Each side of a rail cart has a box beam with two upright side plates. On the operator's side, this one plate serves as both. Coordinates are y from the cart's middle and z upward; the deck's underside is at z = 454 mm.

- Lower flange: top at z = 130.
- End plates: inner faces at y = ±1480.
- A bent wheel seat at each end: its back at y = ±915, its top at z = 288, its outer bend radius 40. The plate is welded to both faces.
- Two cable pipes of 32 mm cross the beam at (100, 298) and (650, 298).
- On the outer plate hang a pendant holder, with M6 screws at (150, 302) and (300, 302), and an isolator, with M6 screws at (606, 298) and (694, 298). There is no access behind for nuts.
- Load: up to 16.8 kN upward from each seat.
- 200 a year.

The plate has to fill the beam's full height and step up over the wheel seats. Its outline therefore follows its neighbours, with a 40 mm radius in each step so that it lies on the seat's bend without a gap.

I cut it by laser from 12 mm S235. Over a seat only 454 - 288 = 166 mm of height is left, and 16.8 kN there makes a shear of 8.4 MPa. Strength would allow less, but 12 mm also gives the M6 screws a thread two diameters long, straight in the plate.

The pipe holes are 32.3 mm, so a pipe slides through both plates and is welded.

Inner and outer plate are the same piece. The inner one has four threads that nothing uses, which costs less than keeping two nearly equal plates apart.

CAD program (FreeCAD, mm):

```python
"""Wired web."""

import FreeCAD as App
import Part
from FreeCAD import Vector

DECK_L = 3000
DECK_T = 16  # for a load that stands on a small foot
DECK_HEIGHT = 450  # above the rail head
WHEELBASE = 2050
WHEEL_D = 300
FLANGE_D = 340
AXLE_Y, AXLE_Z = WHEELBASE / 2, FLANGE_D / 2  # off the track, the cart stands on its flanges
RAIL_Z = AXLE_Z - WHEEL_D / 2
TOP = RAIL_Z + DECK_HEIGHT
UNDER = TOP - DECK_T
DECK_LIP = 5
THIN, PLATE, THICK = 12, 15, 20  # the frame's plates
END_Y = DECK_L / 2 - DECK_LIP
END_IN = END_Y - PLATE
BEAM_Z = 110
WEB_Z = BEAM_Z + THICK
HOUSING_FACE = 85
TOP_PAD_T = 18
SIDE_PAD_T = 10
SEAT_R = 25
SEAT_BACK = HOUSING_FACE + SIDE_PAD_T + PLATE
SEAT_TOP = HOUSING_FACE + TOP_PAD_T + PLATE
SEAT_Y = AXLE_Y - SEAT_BACK
HOLDER_Y = 200
HOLDER_SCREWS = [(HOLDER_Y - 50, 302), (HOLDER_Y + 100, 302)]
PIPE_Z = 298
PENDANT_WAY, ISOLATOR_AT = (HOLDER_Y - 100, PIPE_Z), (650, PIPE_Z)
SWITCH_LUG = 44
ISOLATOR_SCREWS = [(ISOLATOR_AT[0] + way * SWITCH_LUG, ISOLATOR_AT[1]) for way in (-1, 1)]
PIPE_D = 32
PIPE_PLAY = 0.15


def both_sides(half):
    """An outline that is symmetric about x = 0, from its right half."""
    return half + [(-x, y) for x, y in reversed(half)]


def web_blank():
    """A web in (y, z), recessed at both ends for the wheel seats."""
    outline = both_sides([(SEAT_Y, WEB_Z), (SEAT_Y, AXLE_Z + SEAT_TOP), (END_IN, AXLE_Z + SEAT_TOP), (END_IN, UNDER)])
    points = [Vector(x, y, -THIN / 2) for x, y in outline]
    blank = Part.Face(Part.makePolygon(points + points[:1])).extrude(Vector(0, 0, THIN))
    corners = [
        e for e in blank.Edges
        if abs(e.CenterOfMass.z) < 0.001 and abs(e.CenterOfMass.x) < AXLE_Y and e.CenterOfMass.y > AXLE_Z
    ]
    return blank.makeFillet(SEAT_R + PLATE, corners)


def hole(at, radius):
    """A cutter through the web."""
    return Part.makeCylinder(radius, THIN + 2, Vector(at[0], at[1], -THIN / 2 - 1))


holes = [hole(at, PIPE_D / 2 + PIPE_PLAY) for at in (PENDANT_WAY, ISOLATOR_AT)]
holes += [hole(at, 6 / 2) for at in HOLDER_SCREWS + ISOLATOR_SCREWS]  # M6
web = web_blank().cut(holes)

result = web
Part.show(result)
```
